On a spray drone's folding arm, this piece ends the fixed tube and carries the swinging half. From the joint plane on the arm's axis, the tube (40 mm outside, 37 mm bore) starts 19 mm inboard; the swinging half has a tongue 10 mm thick on a vertical 4 x 20 mm coiled spring pin 16 mm to the left, folds 130 degrees to that side and stops on a face that leans 25 degrees from its axis, while a hand-turned sleeve with a 48 x 3 trapezoidal thread, its mouth 19 mm inboard, pulls both halves together. A rotor lifts with 120 N, 300 mm outboard; three 5 mm wires and an 8 mm hose pass through, the pin must be removable, fertiliser reaches everything, and 1,600 are needed a year.

Most of the piece is round, so it is turned from 6061-T6, then milled. Hard anodising protects the rubbing faces and resists fertiliser.

A 36.8 mm spigot enters the tube with 0.1 mm of glue all round, and M3 screws 54 mm from the joint back up the glue. Ahead of the screws the spigot is bored to 32.5 mm to save weight. At the tube's mouth 120 N x 319 mm = 38 N m, which is 20 MPa in that ring. The bore at the joint is 22 mm, for wires and hose. Each fold bends the wires over its edges at the joint face and where the fork cuts into it. Sharp edges there can cut the insulation, so these are rounded to 0.5 mm. The swinging half's bore has such edges at the joint too, and its designer is asked to round them to 0.5 mm as well.

Outside the tube stands the 48 x 3 thread, 9 mm long. The flat joint face is the stop when straight. A relief face leaning 25 degrees meets its partner when folded: 180 - 2 x 25 = 130 degrees.

The fork is 10.15 mm wide with a lead-in for the tongue. The pin's hole ends on a 1.5 mm ledge in the lower lug, and a 2.5 mm hole through it lets a drift push the pin out.

The part in CadQuery (millimetres):

```python
"""Inner hinge."""

from math import hypot, radians, tan
import cadquery as cq

EDGE = 0.3  # broken edges
LEAD = 0.5  # lead-in chamfers
HELIX_DEPTH = 1.8  # of the section that sweeps a coarse thread
TUBE_D = 40
FOLD_ANGLE = 130
PIN_Y = 16
PIN_HOLE = 4.03
LUG_Z, PIN_LEDGE, DRIFT_D = 11, 1.5, 2.5  # the pin stops on a ledge in the lower lug, and is drifted out through it
KNUCKLE_R, KNUCKLE_BLEND, KNUCKLE_ROOM = 4.5, 3, 7
FORK_GAP = 10.15
FORK_LEAD = 0.8
RELIEF = (180 - FOLD_ANGLE) / 2  # the two relief faces meet flat, under the root of the thread, when the arm is folded
HEAD_L = 19
THREAD_D, THREAD_PITCH, THREAD_L = 48, 3, 9  # a stub trapezoidal thread, three turns
THREAD_ROOT = 45.5
THREAD_TIP = 1.2
THREAD_ANGLE = 30
PIN_SEAT = PIN_LEDGE - LUG_Z
NOSE_D = 45.4
SPIGOT_D, SPIGOT_BORE = 36.8, 30  # 0.1 of glue all round
SPIGOT_RECESS, SCREW_LAND = 32.5, 4
WIRE_BORE, WEB_L, WEB_CONE = 22, 8, 5
WIRE_EDGE = 0.5  # radius of the bore's edges, over which the wires bend when the arm folds
INNER_SCREW_X = 54
SPIGOT_END = 6  # beyond the screws
MOUTH = cq.Location((-HEAD_L, 0, 0), (0, 1, 0), 90)  # where the tight sleeve's mouth lies
THREAD_START = HEAD_L - THREAD_L
THREAD_LEAD = (THREAD_D - NOSE_D) / 2
INNER_HEAD = [(NOSE_D / 2, -KNUCKLE_R), (NOSE_D / 2, THREAD_START - THREAD_LEAD), (THREAD_D / 2, THREAD_START), (THREAD_D / 2, HEAD_L - LEAD), (THREAD_D / 2 - LEAD, HEAD_L)]


def helix(diameter, tip, angle, pitch, depth=HELIX_DEPTH):
    """One turn of a right-hand trapezoid about Z, with its tip on that diameter; it widens outward."""
    r, base = diameter / 2, tip + 2 * depth * tan(radians(angle / 2))
    return (
        cq.Workplane("XZ")
        .polyline([(r, -tip / 2), (r + depth, -base / 2), (r + depth, base / 2), (r, tip / 2)])
        .close()
        .sweep(cq.Workplane(obj=cq.Wire.makeHelix(pitch, pitch, r)), isFrenet=True)
    )


def knuckle():
    """The hinge half's outline along its pin, as a prism: the joint face, the knuckle and the relief face."""
    reach = 80
    return (
        cq.Workplane("XY")
        .polyline([(0, -reach), (-reach, -reach), (-reach, PIN_Y + reach * tan(radians(RELIEF))), (0, PIN_Y)])
        .close()
        .extrude(THREAD_D, both=True)
        .union(cq.Workplane("XY").center(0, PIN_Y).circle(KNUCKLE_R).extrude(THREAD_D, both=True))
        .edges("|Z")
        .edges(cq.selectors.BoxSelector((-KNUCKLE_R - 1, PIN_Y - KNUCKLE_R - 1, -1), (1, PIN_Y + KNUCKLE_R, 1)))
        .fillet(KNUCKLE_BLEND)
    )


def hinge_profile(head, screw):
    """(radius, x) round a turned hinge half: the head's outside, the spigot and its bores. The web is whole until the joint is cut."""
    end, nose = screw + SPIGOT_END, -KNUCKLE_R
    return [(0, nose), *head, (SPIGOT_D / 2, head[-1][1]), (SPIGOT_D / 2, end - 1), (SPIGOT_D / 2 - LEAD, end),
            (SPIGOT_BORE / 2 + LEAD, end), (SPIGOT_BORE / 2, end - LEAD), (SPIGOT_BORE / 2, screw - SCREW_LAND),
            (SPIGOT_RECESS / 2, screw - SCREW_LAND), (SPIGOT_RECESS / 2, WEB_L + WEB_CONE), (SPIGOT_BORE / 2, WEB_L + WEB_CONE), (WIRE_BORE / 2, WEB_L), (0, WEB_L)]


def on_wire_bore(edge):
    """Whether an edge lies where the wires' bore leaves the joint."""
    c = edge.positionAt(0.5)
    return c.x > -WEB_L and hypot(c.y, c.z) < WIRE_BORE / 2 + EDGE


def joint_end():
    """What the joint leaves of the turned half: the knuckle's outline, less the fork and the wires' bore with its round edges."""
    return (
        knuckle()
        .cut(cq.Workplane("XY").box(2 * KNUCKLE_ROOM, PIN_Y, FORK_GAP).translate((0, PIN_Y, 0)))
        .cut(cq.Workplane("ZY", origin=(KNUCKLE_R, 0, 0)).circle(WIRE_BORE / 2).extrude(THREAD_D))
        .edges()
        .filter(on_wire_bore)
        .fillet(WIRE_EDGE)
    )


half = (
    cq.Workplane("XY")
    .polyline([(-x, r) for r, x in hinge_profile(INNER_HEAD, INNER_SCREW_X)])
    .close()
    .revolve(360, (0, 0, 0), (1, 0, 0))
)

turn = helix(THREAD_ROOT, THREAD_TIP, THREAD_ANGLE, THREAD_PITCH).val()
for k in range(-1, 4):
    half = half.cut(cq.Workplane(obj=turn.moved(MOUTH * cq.Location((0, 0, k * THREAD_PITCH)))))

half = half.intersect(joint_end())

# What is cleared round the pin, above and below the lugs
for way in (1, -1):
    half = half.cut(cq.Workplane("XY", origin=(0, PIN_Y, way * LUG_Z)).circle(KNUCKLE_ROOM).extrude(way * THREAD_D / 2))

half = half.cut(cq.Workplane("XY", origin=(0, PIN_Y, 0)).circle(DRIFT_D / 2).extrude(THREAD_D / 2, both=True))

mouth = FORK_GAP / 2 + FORK_LEAD
half = half.cut(
    cq.Workplane("XZ")
    .polyline([(KNUCKLE_R, -mouth), (KNUCKLE_R, mouth), (KNUCKLE_R - mouth, 0)])
    .close()
    .extrude(-THREAD_D)
)

# The hole for the hinge pin, with its lead-in
r = PIN_HOLE / 2
half = half.cut(
    cq.Workplane("XZ", origin=(0, PIN_Y, 0))
    .polyline([(0, PIN_SEAT), (r, PIN_SEAT), (r, LUG_Z - EDGE), (r + EDGE, LUG_Z), (0, LUG_Z)])
    .close()
    .revolve(360, (0, 0, 0), (0, 1, 0))
)

half = half.cut(cq.Workplane("XY", origin=(-INNER_SCREW_X, 0, 0)).circle(3 / 2).extrude(TUBE_D / 2, both=True))

result = half
```
